Two rollers stretch packaging film because one turns faster than the other. A single motor drives both through spur gears, and this small gear is used twice: on the motor and on the fast roller.

- Motor to fast roller: shafts 50 mm apart, equal speed.
- Motor to slow roller: shafts 110 mm apart, 3.4 to 1. The large gear there will be cut to match yours.
- Both shafts are 20 mm with a 6 x 6 x 18 mm key. Their seats suit a gear 22 mm wide, held by a 24 mm washer and end screw.
- Torque at the motor: 6.6 N m rated, 15 N m peak, at up to 325 rpm.
- Shaft distances come from holes in separate plates, so allow for some error.
- Greased, under a hood. 600 a year.

Equal speed at 50 mm asks for a 50 mm pitch circle. Module 2.5 with 20 teeth fits, and 68 teeth on the other gear then give both 3.4 to 1 and 110 mm. Module 2 with 25 and 85 teeth would fit too, but its shallower teeth forgive less error between the shafts.

Strength decides nothing here. The stretched film pulls the slow roller forward with about the torque that it takes from the fast one, and the large gear hands 1/3.4 of that back to the motor's pinion. So the teeth between motor and fast roller carry more than the motor gives: 15 N m / (1 - 1/3.4) = 21.25 N m at peak. 21.25 N m / 25 mm = 850 N, which over 22 mm of width bends the teeth with about 48 MPa. C45 needs no hardening for that, and a blackened surface with grease will do. Each tooth is 0.2 mm thinner than nominal, so a pair has 0.4 mm of play.

The blank is turned and reamed, the keyway broached 2.8 mm deep, and the teeth hobbed. Between keyway and tooth root 9 mm of steel remain. Both ends of the bore are countersunk, so the gear starts on its shaft either way round.

The part in build123d (millimetres):

```python
"""Pinion."""

import math
from functools import cache
from build123d import *

KEY_W = 6
KEY_HUB = 2.8
SHAFT = 20
LEAD_IN = 0.5
MODULE = 2.5
PINION_TEETH = 20
GEAR_W = 22
BACKLASH = 0.2
SIDES = (-1, 1)


def polar(r, angle, about=(0, 0)):
    return about[0] + r * math.cos(math.radians(angle)), about[1] + r * math.sin(math.radians(angle))


def block(xs, ys, zs, mode=Mode.ADD):
    """Adds or cuts the box between these limits."""
    with Locations(tuple(sum(pair) / 2 for pair in (xs, ys, zs))):
        Box(*(abs(b - a) for a, b in (xs, ys, zs)), mode=mode)


def bosses(plane, points, d, length, mode=Mode.ADD):
    """Adds cylinders that start on the plane; a negative length goes against its normal."""
    with Locations(*[plane.location * Pos(*p, length / 2) for p in points]):
        Cylinder(d / 2, abs(length), mode=mode)


def holes(plane, points, d, depth=None):
    """Drills from the plane along its normal, or right through both ways."""
    bosses(plane if depth else plane.offset(-2500), points, d, depth or 5000, Mode.SUBTRACT)


def keyed_bore():
    holes(Plane.XY, [(0, 0)], SHAFT)
    block((-KEY_W / 2, KEY_W / 2), (0, SHAFT / 2 + KEY_HUB), (-200, 200), Mode.SUBTRACT)


def gear_outline(teeth):
    """Involute teeth, 20 degrees, with a tooth on +x."""
    pitch = MODULE * teeth / 2
    base, root, tip = pitch * math.cos(math.radians(20)), pitch - 1.25 * MODULE, pitch + MODULE
    involute = lambda r: math.tan(a := math.acos(min(base / r, 1))) - a
    half = lambda r: math.degrees((math.pi * MODULE / 2 - BACKLASH) / (2 * pitch) + involute(pitch) - involute(r))
    low, step = root + 0.36 * MODULE, 360 / teeth
    foot = min(half(low) + math.degrees(0.34 * MODULE / root), step / 2 - 0.1)
    radii = [low + (tip - low) * k / 5 for k in range(6)]
    with BuildSketch() as sketch:
        with BuildLine():
            for a in (k * step for k in range(teeth)):
                for s in SIDES:
                    Spline(*[polar(r, a + s * half(r)) for r in radii])
                    ThreePointArc(polar(low, a + s * half(low)), polar(root + 0.11 * MODULE, a + s * (0.68 * half(low) + 0.32 * foot)), polar(root, a + s * foot))
                ThreePointArc(polar(tip, a - half(tip)), polar(tip, a), polar(tip, a + half(tip)))
                ThreePointArc(polar(root, a + foot), polar(root, a + step / 2), polar(root, a + step - foot))
        make_face()
    return sketch.sketch


def gear(teeth):
    with BuildPart() as wheel:
        extrude(gear_outline(teeth), amount=GEAR_W)
        keyed_bore()
        with Locations(Pos(0, 0, GEAR_W), Rot(180, 0, 0)):
            CounterSinkHole(SHAFT / 2 - 1, SHAFT / 2 + LEAD_IN, 2, 90)
    return wheel.part


@cache
def make_pinion():
    return gear(PINION_TEETH)


result = make_pinion()
```
